- Floor of a wooden radio cabinet; it closes the shell and carries the chassis. Yearly need: 20,000.
- Datum: the plane on which it rests, the centre line, and the front panel's face (y = 0, rearwards positive).
- Rests on two flat returns of the shell, from 151 to 186 either side of centre. The shell ends at y 235.
- The front panel, 9 thick, stands at y 0 to 9 with its lower edge 4 above the datum.
- Chassis: four M4 screws from below, in sleeves of 7 outside diameter, at x ±130, y 34 and 210.5. The chassis lip lies 10 above the datum on rubber washers 15 x 8 x 3, which are to be squeezed by 0.4.
- Runners 9 high lie under the 6 mm returns, held by 3 x 20 wood screws from above at x ±173, y 35, 115 and 195.
- The chassis weighs 6.5 kg and sees shocks of 15 g.

A flat board that is glued on both sides and bored in many places suits 9 mm plywood, routed from above in one setting. It is 372 x 235, so 35 mm of each edge is glued to the returns.

At 15 g the chassis presses with 6.5 x 9.81 x 15 = 957 N. The mounts are only 21 mm inside the supports, so each side bends the board with 478 x 21 = 10 Nm. Across the section weakened by the mount holes that is about 4 MPa, low for plywood.

The front edge has a rebate 9 wide and 5 deep. The 4 mm lip left below it carries and locates the panel.

Each mount has an 8 mm hole for the sleeve and a seat 16 wide and 1.6 deep. The washer then stands 1.4 above the floor, and the lip squeezes it by 0.4.

The runner screws' heads are sunk 2.5 below the surface. This puts 7.5 mm of screw into the runner instead of 5, with the tip still 1.5 mm above the table.

CAD program (FreeCAD, mm):

```python
"""Bottom. Its upper face is z = 0, so the plane on which it rests is z = -9.

BOTTOM_Z, FLOOR_Z and LIP_Z are heights above the table.
"""

import FreeCAD as App
import Part
from FreeCAD import Vector

DEPTH = 250
FOOT_X = 151
RUNNER_W = 44
RUNNER_H = 9
RIM_H = 15
SHELL_T = 6
PLY = 9
REAR_Y = DEPTH - RIM_H
BOTTOM_Z = RUNNER_H + SHELL_T
FLOOR_Z = BOTTOM_Z + PLY
BOTTOM_W = 372
PANEL_REBATE = 5
RUNNER_X, RUNNER_SCREW_Y = FOOT_X + RUNNER_W / 2, (35, 115, 195)
RUNNER_SCREWS, HEAD_SUNK = [(side * RUNNER_X, y) for side in (-1, 1) for y in RUNNER_SCREW_Y], 2.5
SINK_3 = 6
CLEAR_3 = 3.4
SQUEEZE = 0.4  # of the rubber washers
MOUNT_IN = 12
APRON_Y = 46
REAR_APRON_Y = 222.5
CUSHION_D = 15
CUSHION = 3
SLEEVE_L = 10
MOUNT_HOLE = 8
LIP_Z = BOTTOM_Z + SLEEVE_L  # the screws draw the chassis down on the sleeves
SEAT_D, SEAT_DEPTH = CUSHION_D + 1, FLOOR_Z + CUSHION - SQUEEZE - LIP_Z
MOUNTS = [(x, y - MOUNT_IN) for x in (-130, 130) for y in (APRON_Y, REAR_APRON_Y)]

DOWN = Vector(0, 0, -1)

bottom = Part.makeBox(BOTTOM_W, REAR_Y, PLY, Vector(-BOTTOM_W / 2, 0, -PLY))

# rebate for the front panel
bottom = bottom.cut(Part.makeBox(BOTTOM_W, PLY, PANEL_REBATE, Vector(-BOTTOM_W / 2, 0, -PANEL_REBATE)))

for x, y in MOUNTS:
    top = Vector(x, y, 0)
    bottom = bottom.cut(Part.makeCylinder(MOUNT_HOLE / 2, PLY, top, DOWN))
    bottom = bottom.cut(Part.makeCylinder(SEAT_D / 2, SEAT_DEPTH, top, DOWN))  # seats of the rubber washers

sink_r = SINK_3 / 2 + HEAD_SUNK
for x, y in RUNNER_SCREWS:
    top = Vector(x, y, 0)
    bottom = bottom.cut(Part.makeCylinder(CLEAR_3 / 2, PLY, top, DOWN))
    bottom = bottom.cut(Part.makeCone(sink_r, 0, sink_r, top, DOWN))

result = bottom.removeSplitter()
Part.show(result)
```
